Cover the drive on a gantry's right foot. Sizes in mm: x outward from the rail, y back from the gantry's front, z up from the foot's underside.

The 20 thick foot has edges at x -107 and 163 and y 483, with M4 threads at z 10: rear x -40 and 120, inner y 330, outer y 455. Ahead of y 280 its inner edge steps in, and a column closes that side up to z 114. The motor, 80 square at x -42, y 325, reaches z 190. An end box stops at y 142.5.

The top carries a sensor arm (M4 at x 135, y 312 and 368), its lead (x 114, y 420) and cables rising round x 105, y 226. Outside sits a junction box centred at y 326, z 94 (M4, 184 x 125; terminals at y 386, z 56 and 132). An M12 sensor pierces the inner wall at y 380, z 40. 200 a year.

It goes on from above, so it is a hood that slips over the foot's edges: a U of 2 mm DC01 with a rear wall bent down from its top. It is held by four M4 screws in 5.5 mm holes, which give room to line it up. At 200 a year, laser and brake suit it better than a press tool.

The top stands at 202 mm, so the motor has 10 mm of air above it. The hood starts 8 mm behind the end box. Its inner wall is cut away up to 114 mm ahead of y 280, because the column already closes that part. Corner reliefs let the three walls fold.

A 72 x 134 mm slot passes the cables, and a 60 mm hole leads into the junction box. The sensor arm screws into self-clinching nuts, so it can be removed from above. Cut edges are broken by 0.3 mm, then powder coated.

CAD program (FreeCAD, mm):

```python
"""Right motor cover."""

import math

import FreeCAD as App
import Part
from FreeCAD import Vector

COVER_HOLE = 5.5  # M4 with room to line a cover up
CLINCH = 5.4  # for a self-clinching nut M4
SKIN = 1.5
SHEET = 2
EDGE_BREAK = 0.3  # on the cut edges that a hand meets
FOOT_T = 20
FOOT_OUT = 163
FOOT_STEP = (-107, 280)
FOOT_L = 483
COLUMN_H = 94
LOW_BEAMS = (45, 380)
LOW_BEAM_Z = 40
TRUNK_HOLE, TRUNK_SLOT = (105, 226), ((72, 134), 8)  # cables to the beam
COVER_H, COVER_SIDE_SCREWS, COVER_REAR_SCREWS = 202, (330, 455), (-40, 120)
JUNCTION_AT = (326, 94)
JUNCTION_SCREWS = (184, 125)
STRIP_SCREWS = 76
STRIP_OFF = 60
STALK_X = 135
STALK_SCREWS = (312, 368)
STALK_LEAD = (114, 420)
BEAM_D = 90
BEAM_SET = 51
BOX_DEEP = BEAM_SET + BEAM_D + SKIN

DIRECTIONS = {"X": Vector(1, 0, 0), "Y": Vector(0, 1, 0), "Z": Vector(0, 0, 1)}


def row(count, pitch):
    return [(k - (count - 1) / 2) * pitch for k in range(count)]


def corners(size, centre=(0, 0)):
    return [(centre[0] + u, centre[1] + v) for u in row(2, size[0]) for v in row(2, size[1])]


def across(axis, u, v, w):
    """A point of a feature that runs along an axis. Its coordinates are (y, z) for X, (x, z) for Y and (x, y) for Z."""
    return {"X": Vector(w, u, v), "Y": Vector(u, w, v), "Z": Vector(u, v, w)}[axis]


def block(x, y, z):
    return Part.makeBox(x[1] - x[0], y[1] - y[0], z[1] - z[0], Vector(x[0], y[0], z[0]))


def prism(points, axis, span):
    """An extruded outline; a third number rounds that corner."""
    places = [across(axis, p[0], p[1], span[0]) for p in points]
    starts, ends, arcs = [], [], []
    for k, place in enumerate(places):
        if len(points[k]) < 3:
            starts.append(place)
            ends.append(place)
            arcs.append(None)
            continue
        radius = points[k][2]
        back = (places[k - 1] - place).normalize()
        ahead = (places[(k + 1) % len(places)] - place).normalize()
        half = back.getAngle(ahead) / 2
        middle = place + (back + ahead).normalize() * (radius / math.sin(half) - radius)
        starts.append(place + back * (radius / math.tan(half)))
        ends.append(place + ahead * (radius / math.tan(half)))
        arcs.append(Part.Arc(starts[-1], middle, ends[-1]).toShape())

    edges = []
    for k in range(len(places)):
        edges.append(Part.LineSegment(ends[k - 1], starts[k]).toShape())
        if arcs[k]:
            edges.append(arcs[k])
    return Part.Face(Part.Wire(edges)).extrude(DIRECTIONS[axis] * (span[1] - span[0]))


def holes(diameter, axis, span, centres):
    return [
        Part.makeCylinder(diameter / 2, span[1] - span[0], across(axis, u, v, span[0]), DIRECTIONS[axis])
        for u, v in centres
    ]


def fold(points, axis, span, thickness):
    """Bent sheet: the points run along one face, and the metal lies to their left."""
    line = [Vector(u, v, 0) for u, v in points]
    ways = [(b - a).normalize() for a, b in zip(line, line[1:])]
    near, far = [], []
    for point, before, after in zip(line, ways[:1] + ways, ways + ways[-1:]):
        left = Vector(-before.y - after.y, before.x + after.x, 0) * (thickness / (1 + before.dot(after)))
        turn = before.cross(after).z
        bent = abs(turn) > 1e-6
        near.append((point.x, point.y) + ((thickness + thickness * (turn > 0),) if bent else ()))
        far.append((point.x + left.x, point.y + left.y) + ((thickness + thickness * (turn < 0),) if bent else ()))
    return prism(near + far[::-1], axis, span)


def break_edges(sheet, thickness, size):
    """Breaks the cut edges on both faces of a sheet, but for those of the small holes that screws and nuts fill."""
    def is_cut(face):
        sides = [edge.Length for edge in face.Edges]
        return face.Area < thickness * sum(sides) / 2 and any(abs(side - thickness) < 0.001 for side in sides)

    rim, edges = [], []
    for face in sheet.Faces:
        (rim if is_cut(face) else edges).extend(face.Edges)
    return sheet.makeChamfer(size, [
        edge for edge in edges
        if any(edge.isSame(other) for other in rim) and not (edge.isClosed() and edge.Curve.Radius < 4)
    ])


inner, outer, front, top = FOOT_STEP[0] - SHEET, FOOT_OUT + SHEET, BOX_DEEP + 8, (COVER_H - SHEET, COVER_H)

cover = fold([(outer, 0), (outer, COVER_H), (inner, COVER_H), (inner, 0)], "Y", (front, FOOT_L - 0.5), SHEET)
cover = cover.cut(block((inner, FOOT_STEP[0]), (front, FOOT_STEP[1]), (0, FOOT_T + COLUMN_H)))  # the column stays in view
cover = cover.cut(block((inner, outer), (FOOT_L - 4, FOOT_L), (COVER_H - 6, COVER_H)))  # corner reliefs
cover = cover.fuse(fold(
    [(FOOT_L + SHEET, 0), (FOOT_L + SHEET, COVER_H), (FOOT_L - 20, COVER_H)], "X", (inner + 6, outer - 6), SHEET
)).removeSplitter()
cover = cover.fuse(block((inner, outer), (FOOT_L, FOOT_L + SHEET), (0, COVER_H - 6))).removeSplitter()

slot_size, slot_radius = TRUNK_SLOT
a, b, c, d = corners(slot_size, TRUNK_HOLE)
cuts = [prism([p + (slot_radius,) for p in (a, c, d, b)], "Z", top)]
cuts += holes(CLINCH, "Z", top, [(STALK_X, y) for y in STALK_SCREWS])
cuts += holes(10, "Z", top, [STALK_LEAD])
cuts += holes(12.5, "X", (inner, FOOT_STEP[0]), [(LOW_BEAMS[1], LOW_BEAM_Z)])
cuts += holes(COVER_HOLE, "Y", (FOOT_L, FOOT_L + SHEET), [(x, FOOT_T / 2) for x in COVER_REAR_SCREWS])
cuts += holes(COVER_HOLE, "X", (inner, FOOT_STEP[0]), [(COVER_SIDE_SCREWS[0], FOOT_T / 2)])
cuts += holes(COVER_HOLE, "X", (FOOT_OUT, outer), [(COVER_SIDE_SCREWS[1], FOOT_T / 2)] + corners(JUNCTION_SCREWS, JUNCTION_AT))
cuts += holes(COVER_HOLE, "X", (FOOT_OUT, outer), [(JUNCTION_AT[0] + STRIP_OFF, JUNCTION_AT[1] + v) for v in row(2, STRIP_SCREWS)])
cuts += holes(60, "X", (FOOT_OUT, outer), [JUNCTION_AT])
cover = cover.cut(cuts).removeSplitter()

result = break_edges(cover, SHEET, EDGE_BREAK)
Part.show(result)
```
